Lower half of a floor robot's gearbox, 200,000 a year. Datum: the wheel turret's upright axis; z 0 is the motor's axis and the joint with the upper half. Gears, by outside diameter: output 30.7 at (0, 0), second 27.7 at (6.5, 16.8), crown 21.8 at (23, 16.8), whose hub runs on your floor at z -5.7. A fixed 2 mm pin carries the crown gear down to z -7.9; the second gear's 2 mm shaft turns, down to z -8.1. The motor, 20.1 x 15.1 x 25 mm with a 6.1 mm boss, faces the crown gear from x 38.5. From below comes the turret's neck, 6.2 mm, up to z -5.8; its shoulder, 8.7 mm across, at z -9.6 lifts with 4.2 N. The chassis roof is at z -7.5, with holes of 9.5 mm at the turret and 6.5 mm at both other axes. Its bosses end at z -1.4 at (-17.5, 14.5), (25, -3.5) and (-3, -22.5). The upper half's screws are at (-17, -12), (48.5, 32.3) and (48.5, 1.3). All screws are 2.3 x 6 mm. A stall puts 190 N mm on the output gear.

Three things turn in or on this piece, so I mould it in acetal and let it be its own bearing, with grease. A stall loads the output teeth with 190 / 15 = 13 N, which walls of 1.5 mm carry.

The floor has only 1.8 mm above the chassis roof, too little to hold a pin. So bosses reach down into the roof's holes. The crown gear's pin is pressed 2.2 mm deep, and the second shaft turns in a blind bore with 0.12 mm of play. The widest boss takes the turret's neck with 0.15 mm of play, and its end face takes the shoulder: 4.2 N on about 21 mm² is 0.2 MPa.

The joint lies on the motor's axis, so motor and gears drop in from above. Two short dowels round the screw holes align the upper half. The mounting ears are 1.4 mm thick, which leaves the screws two diameters of grip in the chassis.

The part in build123d (millimetres):

```python
"""Gearbox case, drawn where it sits in the robot: the turret's axis stands at x 0, y -100, and the motor's axis lies at z 40.5."""

import math
from functools import cache
from build123d import *

THIN = 1.5
ROOT_R = 0.5  # roots of ribs, bosses and low steps
THIN_R = THIN / 2
DRAFT = 1.0
FINE_DRAFT = 0.6
SMALL_D, SMALL_L, SMALL_PILOT, SMALL_HOLE, SMALL_BOSS = 2.3, 6, 1.8, 2.8, 5.0
CLAMPED = SMALL_L - 2 * SMALL_D  # the most that a small screw clamps, so that it grips two diameters
TURRET_Y = -100
WELL_Z = 31.2
TURRET = (0, TURRET_Y)
NECK_D, NECK_PLAY, THRUST_D, THRUST_Z = 6.2, 0.15, 9.4, 30.9  # the turret's hollow neck runs in a boss of the gearbox, and its shoulder under it
PRESS = 0.03
CROWN_TEETH = (10, 36)
CROWN_M = 0.6
FIRST_TEETH = (12, 54)
SECOND_TEETH = (12, 60)
SPUR_M = 0.5
PULLEY_TEETH = 26
GEAR_PIN_D = 2
GEAR_PIN_Z = 32.6
BELT_SHAFT_Z = 32.4
PIN_PLAY = 0.12
PULLEY_X = SPUR_M * PULLEY_TEETH / 2
GEAR_Y = TURRET_Y + math.sqrt((SPUR_M * sum(SECOND_TEETH) / 2) ** 2 - PULLEY_X**2)
SECOND = (PULLEY_X, GEAR_Y)
FIRST = (PULLEY_X + SPUR_M * sum(FIRST_TEETH) / 2, GEAR_Y)
CASE_FLOOR = 34.8
CASE_SPLIT = 40.5
CASE_ROOF = 43.7
MOTOR_X = FIRST[0] + 15.5
CASE_MOUNTS = [(-17.5, -85.5), (25, -103.5), (-3, -122.5)]
CASE_SCREWS = [(-17, -112), (MOTOR_X + 10, GEAR_Y + 15.5), (MOTOR_X + 10, GEAR_Y - 15.5)]
DOWEL_H = 0.8
MOTOR_130 = (20.1, 15.1, 25, 5, 3, 9, 6.1, 1.6)


def lean(height, angle=DRAFT):
    return abs(height) * math.tan(math.radians(angle))


def outline(points):
    """A face through corners (u, v); a third number rounds that corner."""
    with BuildSketch() as face:
        Polygon(*[p[:2] for p in points], align=None)
        for u, v, *radius in points:
            if radius:
                fillet(face.vertices().sort_by_distance((u, v, 0))[0], radius[0])
    return face.sketch


def place(solid, places, mode):
    with Locations(*places):
        add(solid, mode=mode)


def turn(profile, places=((0, 0),), mode=Mode.ADD):
    """Revolves a profile of (radius, height) about the upright through each place."""
    place(revolve(Plane.XZ * outline(profile), Axis.Z, mode=Mode.PRIVATE), places, mode)


def peg(d, z0, z1, places=((0, 0),), draft=FINE_DRAFT, mode=Mode.ADD):
    """A round peg of diameter d at z0 that narrows toward z1."""
    turn([(0, z0), (d / 2, z0), (d / 2 - lean(z1 - z0, draft), z1), (0, z1)], places, mode)


def hole(d, z0, z1, places=((0, 0),), draft=0, lead=0.0):
    """A hole from its mouth at z0 to z1, with a lead-in."""
    mouth = [(d / 2 + lead, z0), (d / 2, z0 + math.copysign(lead, z1 - z0))] if lead else [(d / 2, z0)]
    turn([(0, z0), *mouth, (d / 2 - lean(z1 - z0, draft), z1), (0, z1)], places, Mode.SUBTRACT)


def pilot(d, z0, z1, places=((0, 0),)):
    """A cored hole for a thread-forming screw."""
    hole(d, z0, z1, places, FINE_DRAFT, lead=0.3)


def prism(shape, grow, z0, z1, places=((0, 0),), draft=DRAFT, mode=Mode.ADD):
    """The sketch shape(grow) at z0, narrowing toward z1."""
    ends = [Pos(0, 0, z0) * shape(grow), Pos(0, 0, z1) * shape(grow - lean(z1 - z0, draft))]
    place(Solid.make_loft([end.face().outer_wire() for end in ends], ruled=True), places, mode)


def oblong(xs, ys, radius=0.0):
    """A rectangle between two x and two y, as a shape for prism."""
    def shape(grow):
        with BuildSketch() as face:
            with Locations((sum(xs) / 2, sum(ys) / 2)):
                size = abs(xs[1] - xs[0]) + 2 * grow, abs(ys[1] - ys[0]) + 2 * grow
                RectangleRounded(*size, radius + grow) if radius else Rectangle(*size)
        return face.sketch
    return shape


def block(xs, ys, z0, z1, places=((0, 0),), draft=FINE_DRAFT, radius=0.0, mode=Mode.ADD):
    prism(oblong(xs, ys, radius), 0, z0, z1, places, draft, mode)


def along_x(profile, x0, x1, places=((0, 0),), mode=Mode.ADD):
    """Extrudes a profile of (y, z) from x0 to x1."""
    place(extrude(Plane.YZ.offset(x0) * outline(profile), x1 - x0, dir=(1, 0, 0), mode=Mode.PRIVATE), places, mode)


def rod_x(d, x0, x1, y, z, places=((0, 0),), mode=Mode.ADD):
    place(Solid.make_cylinder(d / 2, x1 - x0, Plane((x0, y, z), z_dir=(1, 0, 0))), places, mode)


def round_corners(builder, radius, where=lambda x, y, z: True, inside=True):
    """Rounds the sharp inside corners, or the outside ones, whose middles lie where asked."""
    normals, corners = {}, []
    for face in builder.faces():
        for edge in face.edges():
            if where(*(edge @ 0.5)):
                normal = face.normal_at(edge @ 0.5)
                if edge in normals and normals[edge].cross(normal).dot(edge % 0.5) * (1 if inside else -1) > 0.5:
                    corners.append(edge)
                normals[edge] = normal
    fillet(corners, radius)


def close_to(places, reach):
    """Where round_corners looks: about some places of the plan."""
    return lambda x, y, z: any(math.dist((x, y), at) < reach for at in places)


def both(half):
    return -half, half


CHAMBERS = [(TURRET, SPUR_M * SECOND_TEETH[1] / 2 + 1.2), (SECOND, SPUR_M * FIRST_TEETH[1] / 2 + 1.2), (FIRST, CROWN_M * CROWN_TEETH[1] / 2 + 1.1)]


@cache
def gearbox_form(side, grow):
    """The room for gears and motor above (1) or below (-1) the split, or the same grown by a wall."""
    can_d, flats, length = MOTOR_130[:3]
    depth, axis, corner = (CASE_ROOF if side > 0 else CASE_FLOOR) + side * grow, [(MOTOR_X, GEAR_Y)], THIN_R + grow
    with BuildPart() as form:
        block((-0.1 - grow, length + 0.2 + grow), both(can_d / 2 + 0.1 + grow), CASE_SPLIT, CASE_SPLIT + side * (flats / 2 + 0.05 + grow), axis)
        round_corners(form, corner, lambda x, y, z: side * (z - CASE_SPLIT) > 1, inside=False)
        for centre, radius in CHAMBERS:
            turn([(0, CASE_SPLIT), (radius + grow, CASE_SPLIT), (radius + grow - lean(depth - CASE_SPLIT, FINE_DRAFT), depth, corner), (0, depth)], [centre])
        block((-10 - grow, -THIN + grow), both(4.8 + grow), CASE_SPLIT, CASE_SPLIT + side * ((4.7 if side > 0 else CASE_SPLIT - CASE_FLOOR) + grow), axis)
    return form.part


@cache
def motor_openings():
    """The seat of the motor's boss, and the window for its terminals."""
    length = MOTOR_130[2]
    with BuildPart() as openings:
        rod_x(MOTOR_130[6] + 0.1, MOTOR_X - 3, MOTOR_X + 1, GEAR_Y, CASE_SPLIT)
        window = [(-8.2, 0), (-8, -3.4), (8, -3.4), (8.2, 0), (8, 3.4), (-8, 3.4)]
        along_x([(GEAR_Y + y, CASE_SPLIT + z) for y, z in window], MOTOR_X + length - 1, MOTOR_X + length + 4)
    return openings.part


def case_ears(places, z0, z1):
    for x, y in places:
        toward = math.degrees(math.atan2(TURRET_Y - y, -x)) if x < MOTOR_X else math.copysign(90, GEAR_Y - y)
        block((-3.6, 11), both(3.6), z0, z1, [Pos(x, y) * Rot(0, 0, toward)], draft=0, radius=3.4)


sole, ear = CASE_FLOOR - THIN, CASE_SPLIT - CLAMPED
with BuildPart() as case:
    add(gearbox_form(-1, THIN))
    case_ears(CASE_MOUNTS + CASE_SCREWS, ear, CASE_SPLIT)
    round_corners(case, ROOT_R, lambda x, y, z: z > ear - 0.1)  # roots of the ears
    peg(SMALL_BOSS, ear, sole + 0.4, CASE_SCREWS)
    peg(4.6, CASE_SPLIT, CASE_SPLIT + DOWEL_H, CASE_SCREWS[:2])  # dowels for the cover
    add(gearbox_form(-1, 0), mode=Mode.SUBTRACT)
    add(motor_openings(), mode=Mode.SUBTRACT)
    peg(THRUST_D, sole, THRUST_Z, [TURRET])
    peg(5, sole, WELL_Z + 0.2, [FIRST, SECOND])
    round_corners(case, ROOT_R, close_to([TURRET, FIRST, SECOND], THRUST_D))
    hole(NECK_D + NECK_PLAY, THRUST_Z, CASE_FLOOR, [TURRET], FINE_DRAFT, lead=0.3)
    hole(GEAR_PIN_D - PRESS, CASE_FLOOR, GEAR_PIN_Z, [FIRST], lead=0.3)
    hole(GEAR_PIN_D + PIN_PLAY, CASE_FLOOR, BELT_SHAFT_Z - 0.1, [SECOND], lead=0.3)
    hole(SMALL_HOLE, CASE_SPLIT, ear, CASE_MOUNTS)
    pilot(SMALL_PILOT, CASE_SPLIT + DOWEL_H, sole + 1.6, CASE_SCREWS)

result = case.part
```
